After power-up, a controller must learn from one slotted optical switch on which side of home a robot's shoulder stands. The part that tells it turns with the arm on a 47 mm ring, round a 25 mm neck, under eight M3 screws on a 33 mm circle (10°, then 45° to 315° in steps of 45°, from the arm's direction). With the arm at mid-travel the switch lies at 120°; its jaws begin 25.5 mm from the axis, its slot is 3.5 mm high and 4.3 mm deep, and the housing wall is at 28.5 mm. The arm swings 150° each way, and home should fall 15° from the middle; 200 a year.

A vane over half a turn gives the side as well as the position: covered means one side of home, open the other. Its edge stands at 135° from the arm, so it meets the switch 15° from mid-travel. The opposite edge would meet it at 165°, outside the 150° of travel, so there is only one home.

The vane reaches 27.8 mm. That is 2.3 mm into the slot, and 0.7 mm short of the housing wall. Elsewhere the outside is 47 mm across and clears the jaws by 2 mm.

It is laser-cut from 1.5 mm stainless 304, which stays flat under the screws and needs no coating. The eight 3.4 mm holes follow the screws. One of them stands out of step, so the flag can't go on at a wrong angle.

CAD program (build123d, mm):

```python
"""Shoulder flag."""

import math
from build123d import *

CLEAR = {2: 2.4, 2.5: 2.9, 3: 3.4, 4: 4.5, 5: 5.5}


def polar(radius, angle):
    return radius * math.cos(math.radians(angle)), radius * math.sin(math.radians(angle))


PLATE_T = 1.5  # flags and flexspline washers
INNER_SHOULDER = 47
HUB_NECK = 25
RING_PCD = 33
RING_SCREWS = [polar(RING_PCD / 2, angle) for angle in (10, *range(45, 360, 45))]  # one stands out of step, so that the flag fits one way only
SHOULDER_FLAG_R = 27.8
SHOULDER_SWITCH_AT = 210  # counted on the housing, where the arm stands at 90 at mid-travel: 120 from the arm
SHOULDER_FLAG_TURN = SHOULDER_SWITCH_AT + 15  # the vane's middle, from the arm; its edge, 90 before that, meets the switch 15 degrees from mid-travel
DOWN = (Align.CENTER, Align.CENTER, Align.MAX)


def above(z, points=((0, 0),)):
    """Places on a face that looks toward +z."""
    return [Pos(x, y, z) for x, y in points]


def drilled(places, d, depth):
    with Locations(*places):
        Cylinder(d / 2, depth, align=DOWN, mode=Mode.SUBTRACT)


def flag_outline(ring, vane):
    """A ring with a vane over half a turn, which tells the controller on which side of home the axis stands."""
    with BuildSketch() as flag:
        Circle(vane)
        Rectangle(vane, 2 * vane, align=(Align.MAX, Align.CENTER), mode=Mode.SUBTRACT)
        Circle(ring / 2)
    return flag.sketch


with BuildPart() as flag:
    extrude(Rot(0, 0, SHOULDER_FLAG_TURN) * flag_outline(INNER_SHOULDER, SHOULDER_FLAG_R), PLATE_T)
    drilled(above(PLATE_T), HUB_NECK + 0.5, PLATE_T)
    drilled(above(PLATE_T, RING_SCREWS), CLEAR[3], PLATE_T)

result = flag.part
```
